Shaft for a servo motor, 5,000 a year, up to 3000 rpm. Stations are in mm from the mounting face, plus toward the customer.

- Output: 35 mm diameter from +3 to the tip at +79; key 10 x 8 x 60, square-ended, flush with the tip; M12 thread, 25 deep.
- Lip seal for 45 mm: -14.5 to -7.5.
- Front bearing, 45 mm bore: -36 to -17, to be held both ways on the shaft.
- Rotor pack, 48 mm bore: -117 to -43, with an inward tab 5.8 wide and 2 high. A 4 mm ring sits at each end. All slide on from the rear.
- Rear bearing, 30 mm bore: -141 to -125, pushed forward by a spring.
- Bracket hole behind it: 25 mm.
- Encoder: 9 mm taper 1:10, 10 long, large end at -152, drawn on by an M4 screw.

Loads: 1470 N across at +74, 490 N inward, 45.1 N m. Coolant reaches the seal.

The highest bending stress comes from the side load at the root of the 35 mm end, +3: 1470 N x 71 mm on 4,210 mm³ is 25 MPa. C45 carries that easily and can be hardened locally, so only the seal's track is hardened. The shaft is turned from bar at both ends, milled, and ground between centres on seats and taper.

Diameters fall from a 54 mm collar toward both ends, so everything slides on. The collar, from -39 to -36, stops the front bearing on one side and the rotor's front ring on the other. A circlip groove at -17, 42.5 mm across, holds the bearing's other side.

The rotor seat is 48.06 mm for a shrink fit. Its 6 mm slot is open to the rear and takes the pack's tab. A 37 mm shoulder stops the rear bearing, and the 24 mm neck clears the bracket by 0.5 mm.

The keyway is 65 mm long for a 60 mm key, so the cutter's round end lies behind the key's square one.

The model, in CadQuery:

```python
"""Shaft."""

import cadquery as cq

FRONT_BEARING, FRONT_BEARING_X = (45, 85, 19), -36  # 6209
REAR_BEARING, REAR_BEARING_X = (30, 62, 16), -141  # 6206
CLIP_GROOVE_D = 42.5
CLIP_GROOVE_W = 1.85
SHEET, SHEETS, STACK_X = 0.5, 148, -117
STACK = SHEET * SHEETS
CORE_BORE = 48
TAB_W = 6
TAB_H = 2
CORE_SHRINK = 0.06
RING_T = 3
RING_HUB_H = 1
SHAFT_D = 35
TIP_X = 79
ROOT_X = 3
KEY = (10, 8, 60)
KEYWAY_DEPTH = 5
TIP_THREAD = 25
KEYWAY_W = KEY[0] - 0.03
KEYWAY_L = KEY[2] + KEY[0] / 2  # its round end lies behind the key's square one
BEARING_FIT = 0.01  # k5
COLLAR_D, REAR_SHOULDER_D, NECK_D = 54, 37, 24
TAPER_X, TAPER_D, TAPER_L, TAPER, STUB_THREAD = -152, 9, 10, 0.1, 10  # the servo encoders' 9 mm taper, 1:10
COLLAR_X = STACK_X + STACK + RING_T + RING_HUB_H
CORE_END_X = STACK_X - RING_T - RING_HUB_H - 0.5


def shaft_profile():
    """From the tip to the encoder's taper."""
    end, front, rear = SHAFT_D / 2, (FRONT_BEARING[0] + BEARING_FIT) / 2, (REAR_BEARING[0] + BEARING_FIT) / 2
    collar, core, shoulder, neck = COLLAR_D / 2, (CORE_BORE + CORE_SHRINK) / 2, REAR_SHOULDER_D / 2, NECK_D / 2
    seat, small = REAR_BEARING_X + REAR_BEARING[2], (TAPER_D - TAPER * TAPER_L) / 2
    return [(end - 1, TIP_X), (end, TIP_X - 1), (end, ROOT_X + 0.8), (end + 0.8, ROOT_X), (front - 0.6, ROOT_X), (front, ROOT_X - 1.5),
            (front, FRONT_BEARING_X), (collar, FRONT_BEARING_X), (collar, COLLAR_X), (core, COLLAR_X), (core, CORE_END_X),
            (core - 0.5, CORE_END_X - 1.5), (shoulder, CORE_END_X - 1.5), (shoulder, seat), (rear, seat), (rear, REAR_BEARING_X + 0.5),
            (rear - 0.5, REAR_BEARING_X - 0.5), (neck, REAR_BEARING_X - 0.5), (neck, TAPER_X + 2.5), (neck - 0.5, TAPER_X + 2),
            (TAPER_D / 2, TAPER_X + 2), (TAPER_D / 2, TAPER_X), (small + 0.02, TAPER_X - TAPER_L + 0.4), (small - 0.4, TAPER_X - TAPER_L)]


CLIP_X = FRONT_BEARING_X + FRONT_BEARING[2]
STUB_X = TAPER_X - TAPER_L
TAB_SLOT_X = STACK_X + STACK + TAB_W / 2  # where the slot for the laminations' tabs ends


def make_shaft():
    clip_groove = (
        cq.Workplane("XY", origin=(0, 0, CLIP_X))
        .circle(30)
        .circle(CLIP_GROOVE_D / 2)
        .extrude(CLIP_GROOVE_W)
    )
    keyway = (
        cq.Workplane("YZ", origin=(SHAFT_D / 2 - KEYWAY_DEPTH, 0, TIP_X))
        .slot2D(2 * KEYWAY_L, KEYWAY_W, 90)
        .extrude(KEY[1])
    )
    tab_slot = (
        cq.Workplane("YZ", origin=(CORE_BORE / 2 - TAB_H - 0.3, 0, (TAB_SLOT_X + CORE_END_X - TAB_W) / 2))
        .slot2D(TAB_SLOT_X - CORE_END_X + TAB_W, TAB_W, 90)
        .extrude(2 * TAB_H)
    )
    return (
        cq.Workplane("XZ")
        .polyline([(0, TIP_X), *shaft_profile(), (0, STUB_X)])
        .close()
        .revolve(360, (0, 0, 0), (0, 1, 0))
        .cut(clip_groove)
        .faces(">Z").workplane().cskHole(12, 14, 60, TIP_THREAD)
        .faces(">Z").workplane().hole(10.2, TIP_THREAD + 6)
        .faces("<Z").workplane().cskHole(4, 5.5, 60, STUB_THREAD)
        .faces("<Z").workplane().hole(3.3, STUB_THREAD + 3)
        .cut(keyway)
        .cut(tab_slot)
    )


result = make_shaft()
```
